Background: a horse mouth speculum holds the jaws apart with two identical plates, one under the upper incisors and one, turned over, on the lower. Each hangs between two side frames that swing on upright pins.

Datum: the line through the pins, and the plane where the frames' tips meet when shut.
- Pins: 7.9 mm diameter, 144 mm apart.
- Each pin crosses a 7 mm gap centred 12 mm from the plane, in a fork 14 mm wide. The inner prong fills the 8.5 mm below the gap. The gap's root is 11.6 mm behind the pin at its middle and 19 mm at its sides.
- Straps pull the frames rearward. Frames swing 15° out and must stop about 5° in; the plate comes off by hand with them swung out a quarter turn.
- Incisors: an arc about 75 mm wide, centred 18 mm ahead of the pins. They must not slide off forward, and the tongue needs room behind.
- Peak bite 3,800 N.
- Shut, the frames must touch before the plates.
- Saliva and disinfectant; 3,000 a year.

The plate is a beam between the pins: with the bite at its middle it sees 1,900 N × 72 mm = 137 N·m. It also has a curved tray and ears at another height, so I cast it in 420 stainless, hardened to 40 HRC and polished.

The front rim stands about 17.5 mm above the meeting plane. It keeps the incisors from sliding forward and works as the beam's rib, thinning to 2 mm at the top. Behind the teeth the floor ramps up, hollowed beneath to keep the wall even. A 49 mm radius bay leaves room for the tongue.

The ears are 6 mm thick for the 7 mm gap. Their hooks are 8.7 mm wide and open forward, so the rearward pull seats the pins. The ear's back is an 11 mm radius about the pin, which leaves 0.6 mm to the gap's root: too little to unhook until the frame is swung out. A heel beside each ear stops the inward swing. The underside is raised 0.1 mm so that the frames meet first while the ears sit centred in their gaps. A bite can take up the 0.5 mm of play under each ear and press the plates together sooner, but the same play keeps them from holding the frames apart.

CAD program (CadQuery, mm):

```python
"""Bite plate."""

from math import copysign, degrees, tan
import cadquery as cq

FORK_MID = 12
HOOK_Y, HOOK_W, HOOK_R, EAR_T, EAR_EDGE, FRONT, BACK = 72, 8.7, 11, 6, 0.8, -10, 17.3
EAR_END = HOOK_Y + HOOK_R
PLATE_HEEL = [(HOOK_R, 69, 3), (BACK, 63.7, 2)]  # meets the flank of the fork's root when the frame is swung in
TRAY_X, TRAY_R, FLOOR_T, FLOOR_R, RIM_T, RIM_H = 31, 64, 3.5, 57.5, 2, 18
PLATE_GAP = 0.1  # under each plate, so that the forks meet first
PLATE_FRONT = [(FRONT, -50, 20), (-55, 0, TRAY_R), (FRONT, 50, 20)]
TONGUE_ROOM_X, TONGUE_ROOM_R, TONGUE_ROOM_BLEND = 50, 49, 12
RAMP_TOP, RAMP_FOOT, RAMP_RISE = 25, 43, 8  # the floor rises behind the incisors


def roundings(corners):
    """For each corner (x, y, radius): where its arc starts and ends, and its radius, negative in a left turn."""
    points, arcs = [cq.Vector(x, y) for x, y, _ in corners], []
    for k, (p, (_, _, radius)) in enumerate(zip(points, corners)):
        come, go = (p - points[k - 1]).normalized(), (points[(k + 1) % len(points)] - p).normalized()
        reach = radius * tan(come.getAngle(go) / 2)
        start, end = p - come * reach, p + go * reach
        arcs.append(((start.x, start.y), (end.x, end.y), copysign(radius, go.cross(come).z)))
    return arcs


def outline(workplane, corners):
    """A closed wire on the workplane from corners (x, y, radius)."""
    arcs = roundings(corners)
    sketch = workplane.moveTo(*arcs[-1][1])
    for start, end, radius in arcs:
        sketch = sketch.lineTo(*start)
        if radius:
            sketch = sketch.radiusArc(end, radius)
    return sketch.close()


def hooked_bar(heel, front=()):
    """The plate's outline: a hook at each end, open to the front, its back round about the pin."""
    near, far, root = HOOK_Y - HOOK_W / 2, HOOK_Y + HOOK_W / 2, HOOK_W / 2
    half = [(FRONT, near, 1.5), (root, near, root - 0.05), (root, far, root - 0.05), (FRONT - 2, far, 1.2),
            (FRONT / 2, EAR_END, 9), (HOOK_R, EAR_END, HOOK_R), *heel]
    return [*front, *half, *[(x, -y, r) for x, y, r in reversed(half)]]


def sharp_edges(part):
    """The edges at which faces meet at a clear angle."""
    faces = [(face, face.Edges()) for face in part.Faces()]
    sharp = []
    for edge in part.Edges():
        middle = edge.positionAt(0.5)
        n = [face.normalAt(middle) for face, edges in faces if any(edge.isSame(e) for e in edges)]
        if degrees(n[0].getAngle(n[-1])) > 25:
            sharp.append(edge)
    return sharp


top = FORK_MID + EAR_T / 2
plate = outline(cq.Workplane("XY", origin=(0, 0, PLATE_GAP)), hooked_bar(PLATE_HEEL, PLATE_FRONT)).extrude(RIM_H - PLATE_GAP)

# room under the ears for the forks' inner prongs
prong_room = outline(
    cq.Workplane("YZ", origin=(-EAR_END, 0, 0)),
    [(FLOOR_R + 2, -1, 0), (FLOOR_R + 4, top - EAR_T, 2), (EAR_END + 1, top - EAR_T, 0), (EAR_END + 1, -1, 0)],
).extrude(2 * EAR_END)
plate = plate.cut(prong_room).cut(prong_room.mirror("XZ"))

tongue_room = cq.Workplane("XY").center(TONGUE_ROOM_X, 0).circle(TONGUE_ROOM_R).extrude(RIM_H)
plate = (
    plate.cut(tongue_room)
    .edges("|Z")
    .edges(cq.selectors.BoxSelector((BACK - 1, -TONGUE_ROOM_R, 0), (BACK + 1, TONGUE_ROOM_R, RIM_H)))
    .fillet(TONGUE_ROOM_BLEND)
)

# the rim falls from the front to the ears
above_rim = outline(
    cq.Workplane("XZ", origin=(0, EAR_END, 0)),
    [(TRAY_X - TRAY_R - 3, RIM_H, 0), (FRONT - 4, top, 30), (TRAY_X, top, 0), (TRAY_X, RIM_H + 1, 0)],
).extrude(2 * EAR_END)
plate = plate.cut(above_rim)

# the recess for the teeth, and the hollow under its ramp
tray = cq.Workplane("XZ", origin=(TRAY_X, 0, 0))
recess = outline(
    tray,
    [(RAMP_TOP, RIM_H, 0), (RAMP_TOP, FLOOR_T + RAMP_RISE, 0), (RAMP_FOOT, FLOOR_T, 20),
     (FLOOR_R, FLOOR_T, 2), (TRAY_R - RIM_T, RIM_H, 0)],
).revolve(360, (0, 0, 0), (0, 1, 0))
hollow = (
    cq.Workplane("XZ", origin=(TRAY_X, 0, 0))
    .polyline([(RAMP_TOP, -1), (RAMP_FOOT, -1), (RAMP_TOP, RAMP_RISE)])
    .close()
    .revolve(360, (0, 0, 0), (0, 1, 0))
)
plate = plate.cut(recess).cut(hollow)

result = plate.newObject(sharp_edges(plate.val())).fillet(EAR_EDGE)
```
